- Two of these carry the sliding bumper bar at each end of a robotic mower.
- Datum: the chassis' flat underside, midway between two bosses for 4.2 mm screws at y = ±9; x outward, z up. The underside is flat to x = 6, and the end wall rises at x = 10.
- Bar: a 2.6 mm plate with its underside at z = 20.9. It moves 8 mm inward. At rest its slot, 9.5 wide, runs from x = 26.5 to 43.6.
- Return spring: 8 mm across, from x = 45 to 68 at rest, under the plate. It pushes on the bar's tab, 12 wide and 2 thick, which hangs to z = 12.9.
- The bar must be able to swing when hit at a corner, with 3 mm for the tab on each side.
- Steady push against a wall: 100 N inward on one bracket. Before it comes a knock of up to 0.3 J.
- Wet grass, dirt; 16,000 a year.

The bracket has to reach from under the floor up to the bar, past the end wall. So it has a foot under the chassis and a deck at z = 20.9, on which the plate slides. Moulded in glass-filled polyamide, it is an open shell with 2.4 mm walls, whose side walls get lower toward the nose.

A post of 8.7 mm stands in the bar's slot. It guides the bar and stops it at both ends of the 8 mm. The post rises 3 mm above the deck, so a washer screwed on it holds the plate down with 0.4 mm of play.

The spring lies in a trough 8.5 mm deep, which keeps it from buckling. Further out the trough widens to 18 mm, so the tab has its 3 mm on each side and the bar can swing about the other post.

A push of 100 N on the post tips the bracket about the end of the flat underside, 6 mm from the screws. With a lever of 22 mm, each screw holds about 185 N. The foot is 3 mm thick there. The knock presses harder for a moment, and is to be tested.

The part in CadQuery (millimetres):

```python
"""Bumper bracket. The brief's datum lies at x = 163, y = 0, z = 62 here."""

import math
import cadquery as cq

DRAFT = 1  # degrees
RIB_DRAFT = 0.75
ROOT_FILLET = 1
SEAT_FILLET = 0.5
PILOT_D = 3.4
CLEAR_D = 4.6
SCREW_L = 13
LUG_T = 3  # what a housing screw clamps
FLOOR_Z = 62
BUMPER_TRAVEL = 8
BUMPER_T = 2.6
BAR_Z = 87
PAD_T = 1.5
BAR_UNDER = BAR_Z - PAD_T - BUMPER_T
BRACKET_W = 34
BRACKET_T = 2.4
BRACKET_X = (153, 176, 234)
BRACKET_KEEL_Z = 54
BRACKET_NOSE_Z = 70
BRACKET_SCREWS = [(163, -9), (163, 9)]
GUIDE_X, GUIDE_D, GUIDE_PLAY = 194, 9, 0.4
GUIDE_TOP = BAR_Z - PAD_T + GUIDE_PLAY
BUMPER_SPRING_X = 208
BUMPER_SPRING = dict(wire=0.6, outer=8, active_coils=7, free_length=30, fitted_length=23)
TROUGH_W = BUMPER_SPRING["outer"] + 0.5
TAB_W = 12
TAB_PLAY = 3
FAR = 400


def tan(degrees):
    return math.tan(math.radians(degrees))


def post(x, d, root, tip, draft=RIB_DRAFT):
    """A boss or a cored hole: d across at its tip, and wider toward its root."""
    height = abs(tip - root)
    wide = d / 2 + height * tan(draft)
    return cq.Workplane(obj=cq.Solid.makeCone(wide, d / 2, height, cq.Vector(x, 0, root), cq.Vector(0, 0, tip - root)))


def pilot(x, d, mouth, floor):
    """A cored hole that narrows from its mouth."""
    return post(x, d + 0.1 - 2 * abs(floor - mouth) * tan(RIB_DRAFT), mouth, floor)


def drafted(x0, x1, width, root, tip, draft=DRAFT):
    """A block from x0 to x1 at the height root, narrowing toward tip."""
    length, height = x1 - x0, abs(tip - root)
    lean = height * tan(draft)
    plane = cq.Plane(((x0 + x1) / 2, 0, root), (1, 0, 0), (0, root - tip, 0))  # its y runs from root to tip
    return cq.Workplane(plane).wedge(
        length, height, width, lean, lean, length - lean, width - lean, centered=(True, False, True)
    )


def across(points):
    """A profile drawn right through, square to its plane."""
    return cq.Workplane("XZ").polyline(points).close().extrude(FAR, both=True)


def corners(body, inside, where):
    """The edges along which two faces meet in a sharp inside or outside corner, if their middle lies so."""
    solid = body.solids().val()

    def chosen(edge):
        middle = edge.positionAt(0.5)
        if not where(middle):
            return False
        faces = edge.ancestors(solid, "Face").Faces()
        if len(faces) != 2:
            return False
        a, b = [face.normalAt(middle) for face in faces]
        # a small step square to the corner's bisector stays in the material only at an inside corner
        return a.cross(b).Length > 0.2 and solid.isInside(middle + (a - b) * 0.02) == inside

    return body.edges().filter(chosen)


def inside_corners(body, where=lambda at: True):
    return corners(body, True, where)


def outside_corners(body, where=lambda at: True):
    return corners(body, False, where)


def under_bracket():
    """All that lies under a bracket's keel."""
    _, back, nose = BRACKET_X
    return across([(0, 0), (FAR, 0), (FAR, BRACKET_NOSE_Z), (nose - 2 * BRACKET_T, BRACKET_NOSE_Z), (back, BRACKET_KEEL_Z), (0, BRACKET_KEEL_Z)])


(heel, back, nose), t, top, r = BRACKET_X, BRACKET_T, BAR_UNDER, BRACKET_T / 2
bays = ((BUMPER_SPRING_X, TROUGH_W), (BUMPER_SPRING_X + BUMPER_SPRING["fitted_length"] - BUMPER_TRAVEL - 1.5, TAB_W + 2 * TAB_PLAY))  # for the spring, and for the bar's tab


def block(inset):
    """Foot and deck as a solid, with all of its corners rounded."""
    foot, low = FLOOR_Z - LUG_T * inset / t, BRACKET_KEEL_Z - t
    solid = drafted(heel + inset, nose - inset, BRACKET_W - 2 * inset, low, top - inset)
    solid = solid.cut(across([(0, foot), (back + inset, foot), (back + inset + 0.4, top), (0, top)]))
    solid = inside_corners(solid).fillet(r + inset)
    return outside_corners(solid, lambda at: at.z > low + 1).fillet(r + t - inset)


trough = cq.Workplane("XY")
for start, wide in bays:
    trough = trough.union(drafted(start - t, nose - r, wide + 2 * t, top - t, top - TROUGH_W - t))
trough = outside_corners(trough, lambda at: at.z < top - t - 1 and at.x < nose - t).fillet(r + 1)

bracket = (
    block(0)
    .cut(under_bracket())
    .cut(block(t))
    .union(trough)
    .union(post(GUIDE_X, GUIDE_D, top - t, GUIDE_TOP - SCREW_L - t))
)
bracket = inside_corners(bracket, lambda at: at.z > BRACKET_NOSE_Z + 1).fillet(ROOT_FILLET)
for start, wide in bays:
    bracket = bracket.cut(drafted(start - 0.15, nose + 1, wide + 0.3, top, top - TROUGH_W))
bracket = inside_corners(bracket, lambda at: at.x > BUMPER_SPRING_X + 1 and at.z > BRACKET_NOSE_Z + 1).fillet(r)
bracket = inside_corners(bracket, lambda at: at.z > BRACKET_NOSE_Z + 1).fillet(SEAT_FILLET)

guide = cq.Workplane("XY", origin=(GUIDE_X, 0, top)).circle((GUIDE_D - GUIDE_PLAY + 0.1) / 2).extrude(GUIDE_TOP - top)
screws = (
    cq.Workplane("XY", origin=(0, 0, FLOOR_Z - LUG_T))
    .pushPoints(BRACKET_SCREWS)
    .circle((CLEAR_D + 0.4) / 2)
    .extrude(LUG_T)
)
bracket = bracket.union(guide).cut(pilot(GUIDE_X, PILOT_D, GUIDE_TOP, GUIDE_TOP - SCREW_L)).cut(screws)

result = bracket
```
